Please design the housing for a machine's touch panel; 60 a year. It stands at eye level on a swivel and gets turned by hand.

The panel needs a cut-out of 192 x 138 mm. Its frame is 204 x 152, its body reaches 34 mm behind the front, and its cable plugs in from below. It weighs 0.8 kg and gives off 10 W. Clamps are tightened from behind, so the back must be open, to be closed by a separate cover with four M4 screws.

Below is a hollow pivot, 20.04 mm across, which also brings in the cable. A clamping lever with an M6 thread locks the swivel 48 mm to the right of the pivot. A 6.35 mm stiffener is welded to the inside of the housing's floor there.

The air is warm, and drops may fall from above.

I fold one blank of 1.9 mm DC01 into a tray 235 wide, 224 high and 82 deep, open at the back. The corners are relieved for folding, which leaves a hole nearly 4 mm square at each front corner, and drops would get in at the upper two. So all four corner seams are welded shut after folding, with a copper bar held behind the holes while they are filled, and ground flush. Inside, the weld is filed flat for the last 20 mm, where the cover slides in. The program draws the tray as folded, before it is welded. The panel's cut-out sits high, with its middle 135 mm above the underside. That leaves 66 mm below it, of which the floor and its stiffener take 8, so 58 mm for the plug and for the cable's bend into the pivot. The model still lacks the stiffener. The depth leaves 48 mm behind the panel's body for hands and clamps.

The underside has a 20.3 mm hole for the pivot, in the middle of the depth, and a 6.6 mm hole for the lever's thread. Four 4.5 mm holes, 10 mm from the back edge, take the cover's screws.

Ten watts needs only natural draught: six louvres in each side, 60 mm long, standing out 5 mm and open downward so that drops run past. Louvres have to be formed, so the turret press pierces and louvres the flat blank in one clamping before it is folded.

CAD program (CadQuery, mm):

```python
"""Screen box."""

import cadquery as cq

THIN = 1.9
CLEAR = {4: 4.5, 6: 6.6}
SCREEN_W, SCREEN_H, SCREEN_DEPTH = 235, 224, 82
HMI_X = 3
HMI_Y = 135
HMI_CUTOUT = (192, 138)
LOUVRE_L, LOUVRE_W, LOUVRE_H, LOUVRE_Y = 60, 10, 5, [95 + 22 * k for k in range(6)]
SCREEN_COVER_SCREWS = [(x, 10 - SCREEN_DEPTH / 2) for x in (-102, 102)]
SCREEN_LEVER_R = 48

t, half = THIN, SCREEN_W / 2
top = SCREEN_DEPTH / 2
flat_w, flat_h = SCREEN_W - 4 * t, SCREEN_H - 4 * t


def flange(middle, outward, along, length):
    """A flange folded down from one edge of the flat sheet; the corners are relieved, and welded shut after folding."""
    return (
        cq.Workplane(cq.Plane(origin=middle, xDir=outward, normal=along))
        .moveTo(-0.5, 0)
        .lineTo(0, 0)
        .tangentArcPoint((2 * t, -2 * t), relative=False)
        .lineTo(2 * t, -SCREEN_DEPTH)
        .lineTo(t, -SCREEN_DEPTH)
        .lineTo(t, -2 * t)
        .tangentArcPoint((0, -t), relative=False)
        .lineTo(-0.5, -t)
        .close()
        .extrude(length / 2, both=True)
        .moveTo(1.5 * t, -(SCREEN_DEPTH + 2.5 * t) / 2)
        .rect(t, SCREEN_DEPTH - 2.5 * t)
        .extrude(length / 2 + t - 0.2, both=True)
    )


# Origin in the middle of its underside, y up, the screen toward +z.
box = (
    cq.Workplane("XY", origin=(0, SCREEN_H / 2, top - t))
    .rect(flat_w, flat_h)
    .extrude(t)
    .union(flange((0, 2 * t, top), (0, -1, 0), (-1, 0, 0), flat_w))
    .union(flange((0, SCREEN_H - 2 * t, top), (0, 1, 0), (1, 0, 0), flat_w))
    .union(flange((half - 2 * t, SCREEN_H / 2, top), (1, 0, 0), (0, -1, 0), flat_h))
    .union(flange((2 * t - half, SCREEN_H / 2, top), (-1, 0, 0), (0, 1, 0), flat_h))
)

box = (
    box.cut(cq.Workplane("XY", origin=(HMI_X, HMI_Y, 0)).rect(*HMI_CUTOUT).extrude(SCREEN_DEPTH))
    .cut(cq.Workplane("XZ").circle(20.3 / 2).extrude(-t))
    .cut(cq.Workplane("XZ").center(SCREEN_LEVER_R, 0).circle(CLEAR[6] / 2).extrude(-t))
    .cut(cq.Workplane("XZ").pushPoints(SCREEN_COVER_SCREWS).circle(CLEAR[4] / 2).extrude(-SCREEN_H))
)

# one louvre, open downward
hood = (
    cq.Workplane("XY")
    .polyline([
        (0, -LOUVRE_W / 2),
        (LOUVRE_H, -LOUVRE_W / 2),
        (0, LOUVRE_W / 2),
        (-t, LOUVRE_W / 2),
        (-t, -LOUVRE_W / 2),
    ])
    .close()
    .extrude(LOUVRE_L / 2, both=True)
    .intersect(
        cq.Workplane("ZX")
        .polyline([
            (LOUVRE_L / 2, -t),
            (LOUVRE_L / 2, 0),
            (LOUVRE_L / 2 - LOUVRE_H, LOUVRE_H),
            (LOUVRE_H - LOUVRE_L / 2, LOUVRE_H),
            (-LOUVRE_L / 2, 0),
            (-LOUVRE_L / 2, -t),
        ])
        .close()
        .extrude(LOUVRE_W, both=True)
    )
)

for y in LOUVRE_Y:
    outer = hood.translate((half, y, 0))
    inner = hood.translate((half - t, y, 0))
    box = box.union(outer).union(outer.mirror("YZ"))
    box = box.cut(inner).cut(inner.mirror("YZ"))

result = box
```
